Our digging ladder slides between two guides, and its buckets throw sand about at 1.3 m/s. I want a shield on the outer side of each guide's lower end that keeps the spray from flying out sideways.

It mounts on the side face of the guide's foot block, which is 16 mm long along the guide. Two M5 threads sit in the middle of that length, 18 mm apart across it. Call the line through them the datum. The shield should reach at least 90 mm down past it, but not more than 140, or the folded ladder no longer fits its start box. Outward from the face there is 40 mm before it meets the lift motors when the ladder folds.

The sand itself pushes with less than 1 N; knocks from handling are worse. Two a year.

With so little load, this is a strip of sheet: 5052-H32, 2 mm thick, laser-cut, bent once and tumbled. The alloy takes the bend without cracking, and a knocked guard can be straightened by hand.

The flat part is 34 mm wide, enough for both screws with metal outside them. It runs from the foot's upper edge to 92 mm past the datum. There the last 18 mm turns outward by 35 degrees. The bend stiffens the free end and turns its cut edge away from the ladder that slides past inside.

With the tip, the guard reaches about 109 mm, so it fits the folded length, and it stands less than 13 mm off the foot's face. Two 5.5 mm holes take the screws; two are needed, since on one it could swing round and leave the side open.

The part in CadQuery (millimetres):

```python
"""Spoil guard."""

import math

import cadquery as cq

SHEET = 2
CLEAR = {3: 3.4, 4: 4.5, 5: 5.5, 6: 6.6, 8: 9}
FOOT_T = 16
FOOT_HOLES_W = (-17, 1, 15)
GUARD_W, GUARD_L, GUARD_TIP, GUARD_ANGLE = 34, 100, 18, 35

GUARD_SCREWS = [(0, w - sum(FOOT_HOLES_W[:2]) / 2) for w in FOOT_HOLES_W[:2]]

end = GUARD_L - FOOT_T / 2
bend = math.radians(GUARD_ANGLE)
outer = 2 * SHEET

piece = (
    cq.Workplane("XZ")
    .moveTo(-FOOT_T / 2, 0)
    .lineTo(end, 0)
    .tangentArcPoint((outer * math.sin(bend), outer * (1 - math.cos(bend))))
    .polarLine(GUARD_TIP, GUARD_ANGLE)
    .polarLine(SHEET, GUARD_ANGLE + 90)
    .polarLine(GUARD_TIP, GUARD_ANGLE + 180)
    .tangentArcPoint((end, SHEET), relative=False)
    .lineTo(-FOOT_T / 2, SHEET)
    .close()
    .extrude(GUARD_W / 2, both=True)
)

result = (
    piece.copyWorkplane(cq.Workplane("XY", origin=(0, 0, SHEET)))
    .pushPoints(GUARD_SCREWS)
    .hole(CLEAR[5])
)
```
